When the payload ring of a test turntable tilts past its travel, a soft stop on each arm must catch it. Design the stop for the downward end.

Origin: the elevation axis, on the arm's flat inner face. Angles run from the rear, upward positive. The arm is cast aluminium, 30 thick there. The ring's side is 28.5 away. On it sits a steel striker, 20 wide, from radius 76 to 114, reaching to 1.5 from the arm. At the end of travel its centre is at −77°, moving down; contact should come 3 to 4° later. A housing collar of 70 radius surrounds the axis. An 8 mm limit switch at radius 102, −84.5°, must stay free.

Worst load: motor and payload imbalance press on one stop with 75 N m, so about 1 kN at the striker's inner end. Two per machine, 24 a year.

The striker's leading corner, at radius 76, is 7.5° ahead of its centre, so it stands at −84.5° at the end of travel. A struck face at −88° gives contact about 3.5° later and leaves about 2 mm to the switch.

The block is a ring segment, 40° long, from radius 74 to 101. It clears the collar by 4 and meets 25 mm of the striker's length. At 20 thick it overlaps the striker by 18.5. That gives about 460 mm² once the face has settled, or 2.2 MPa at 1 kN, which TPU takes.

Two M10 shoulder screws hold it. Their 12 mm shoulders seat on the arm, so they tighten metal to metal, while the heads press the soft block by only 0.3. The heads sit in 19 mm counterbores and stand out by 1.

It is milled from TPU plate, as 24 a year don't call for a mould.

The part in FreeCAD (millimetres):

```python
"""Lower buffer. The origin is on the elevation axis, in the arm's inner face; x runs through the middle of the block, at -108 degrees from the rear, and z points at the ring."""

import math
import FreeCAD as App
import Part
from FreeCAD import Vector

NIP = 0.3                        # by which the heads of the shoulder screws squeeze the block
BUFFER_T, BUFFER_IN, BUFFER_SPAN = 20, 74, 40
BUFFER_SCREW = 10
BUFFER_GRIP = 12
LOWER_BUFFER = (-108, 101, 89)
SHOULDERED = {10: (12, 16, 18, 9, 6)}   # ISO 7379, by its thread: d, thread, head, height, key
DOWN = Vector(0, 0, -1)


def shouldered(m, spots, depth, grip):
    """Holes of a soft block, which the heads of its shoulder screws press a little."""
    d, _, head, _, _ = SHOULDERED[m]
    holes = []
    for spot in spots:
        top = Vector(spot.x, spot.y, depth)
        holes.append(Part.makeCylinder((d + 0.2) / 2, depth + 0.5, top, DOWN))
        holes.append(Part.makeCylinder((head + 1) / 2, depth - grip - NIP, top, DOWN))
    return holes


def polar(radius, angle, z=0):
    return Vector(radius * math.cos(math.radians(angle)), radius * math.sin(math.radians(angle)), z)


def at_angles(angles, diameter, z=0):
    return [polar(diameter / 2, a, z) for a in angles]


def buffer_spots(buffer):
    return at_angles((-BUFFER_SPAN / 4, BUFFER_SPAN / 4), 2 * buffer[2])


def buffer_holes(buffer):
    return shouldered(BUFFER_SCREW, buffer_spots(buffer), BUFFER_T, BUFFER_GRIP)


buffer = LOWER_BUFFER

half = BUFFER_SPAN / 2
inner = [polar(BUFFER_IN, a) for a in (-half, 0, half)]
outer = [polar(buffer[1], a) for a in (-half, 0, half)]
sketch = Part.Wire([
    Part.LineSegment(inner[0], outer[0]).toShape(),
    Part.Arc(*outer).toShape(),
    Part.LineSegment(outer[2], inner[2]).toShape(),
    Part.Arc(*reversed(inner)).toShape(),
])
part = Part.Face(sketch).extrude(Vector(0, 0, BUFFER_T))
for hole in buffer_holes(buffer):
    part = part.cut(hole)

result = part.removeSplitter()
Part.show(result)
```
